The right end of a plotter's moving bridge needs an outer cover, visible from every side; 20,000 a year. Users push the bridge by it.

Origin: the post's inner face (x = 0, outward positive), the front edge of the bridge's top bar (y = 0), and the deck's top (z = 0).

The top bar ends at x = 0. It is 56 mm deep and its top is at z = 159; the cover continues both. An inner panel closes the cover's open side. It covers y = 2.5 to 53.5, up to z = 156.5.

Inside stands a steel plate, x = 15.5 to 17.5, y = 3.5 to 52, z = 5 to 155.5. The bridge's steel leg is screwed to the plate's outer face and goes down through a slot in the deck: x = 17.5 to 19.5, y = 4 to 48, up to z = 26. Screw heads reach out to x = 21.7. The plate has 7 mm holes at (y 38, z 129) and (y 11, z 104). There, 2.9 mm tapping screws come from the panel, whose seats end at x = 8.

The bridge slides over the deck, so keep at least 2 mm clear of it. Stay within x = 28.

A cover that shows on four sides and hides its screws is a deep ABS cup, open toward the panel. The wall is 2.2 mm. At x = 24.5 the outside leaves 0.6 mm between the inner face and the screw heads.

Two bosses, 6.4 mm at their roots, reach inward through the plate's 7 mm holes to the panel's seats at x = 8. The screws pull cover and panel together there, and no head shows outside. With plain roots the bosses would leave sink marks on the outer face: round the 2.1 mm end of the screw hole their walls are 2.15 mm thick, and on a 2.2 mm wall about 1.3 mm is the usual limit. So each screw hole runs 0.7 mm into the wall, and a groove 0.7 mm deep and 1.5 mm wide surrounds each root; the thickest spot is about 2.3 mm instead of 2.7 mm, close to the wall itself.

The top outer edge has an 8 mm radius, the other edges of the top and the outer face 1.2 mm, since hands push here. Only the lower edge and the rim toward the panel stay square, because the mould parts there; they must be free of flash. The cup is 56 mm deep and ends at z = 159, in line with the top bar.

The bottom is open for the bridge's leg. Its edge leans by 3 degrees so that the mould's halves close on a slope and do not scrape. The lowest point is 3.4 mm above the deck.

The part in CadQuery (millimetres):

```python
"""Post cover, drawn in the whole machine's coordinates: the brief's origin is at x = 226, y = 152, z = 80."""

import math
import cadquery as cq

HEIGHT = 239
DRAFT = 0.6
SHUT_OFF = 3
PILOT = 2.4
BOSS_D = 6
SPAN_X, BRIDGE_Y, BRIDGE_Z, COVER_R = 226, (152, 208), 84, 8
POST_X, POST_WALL, POST_SCREWS, POST_SCREW_X = 250.5, 2.2, [(190, 209), (163, 184)], 234


def slope(degrees):
    return math.tan(math.radians(degrees))


def pins(start, end, d, spots):
    """Round pins along X, of diameter d at start; they narrow toward end."""
    length = abs(end - start)
    pin = cq.Solid.makeCone(d / 2, d / 2 - length * slope(DRAFT), length, cq.Vector(0, 0, 0), cq.Vector(0, 0, end - start))
    return cq.Workplane("YZ", origin=(start, 0, 0)).pushPoints(spots).eachpoint(lambda loc: pin.moved(loc), True)


def post_form(inset, edge_r):
    y0, y1 = BRIDGE_Y[0] + inset, BRIDGE_Y[1] - inset
    z0, z1 = BRIDGE_Z - 3 - 2 * inset, HEIGHT - inset
    return (
        cq.Workplane("YZ", origin=(SPAN_X, (y0 + y1) / 2, (z0 + z1) / 2))
        .rect(y1 - y0, z1 - z0)
        .extrude(POST_X - inset - SPAN_X, taper=DRAFT)
        .faces(">X")
        .edges(">Z")
        .fillet(COVER_R - inset)
        .edges()
        .filter(lambda e: e.BoundingBox().ylen < 2 and e.Center().x > SPAN_X + 1 and e.Center().z > BRIDGE_Z + 1)
        .fillet(edge_r)
    )


def under_post():  # the cover's lower edge is the parting line, and leans 3 degrees for the mould's shut-off
    middle, reach = (SPAN_X + POST_X) / 2, 50
    rise = reach * slope(SHUT_OFF)
    return (
        cq.Workplane("XZ", origin=(0, BRIDGE_Y[1] + reach, 0))
        .polyline([
            (middle - reach, 0),
            (middle + reach, 0),
            (middle + reach, BRIDGE_Z + rise),
            (middle - reach, BRIDGE_Z - rise),
        ])
        .close()
        .extrude(BRIDGE_Y[1] - BRIDGE_Y[0] + 2 * reach)
    )


inner = POST_X - POST_WALL
root = inner + 0.7  # the bosses and their holes start inside the wall, against sink marks
cover = (
    post_form(0, 1.2)
    .cut(post_form(POST_WALL, POST_WALL / 2))  # inside radii are half the wall
    .cut(under_post())
    .cut(pins(inner, root, BOSS_D + 0.4 + 2 * 1.5, POST_SCREWS))  # leaves a groove round each boss
    .union(pins(root, POST_SCREW_X, BOSS_D + 0.4, POST_SCREWS))
    .cut(pins(POST_SCREW_X, root, PILOT, POST_SCREWS))  # cored holes for tapping screws
)

result = cover
```
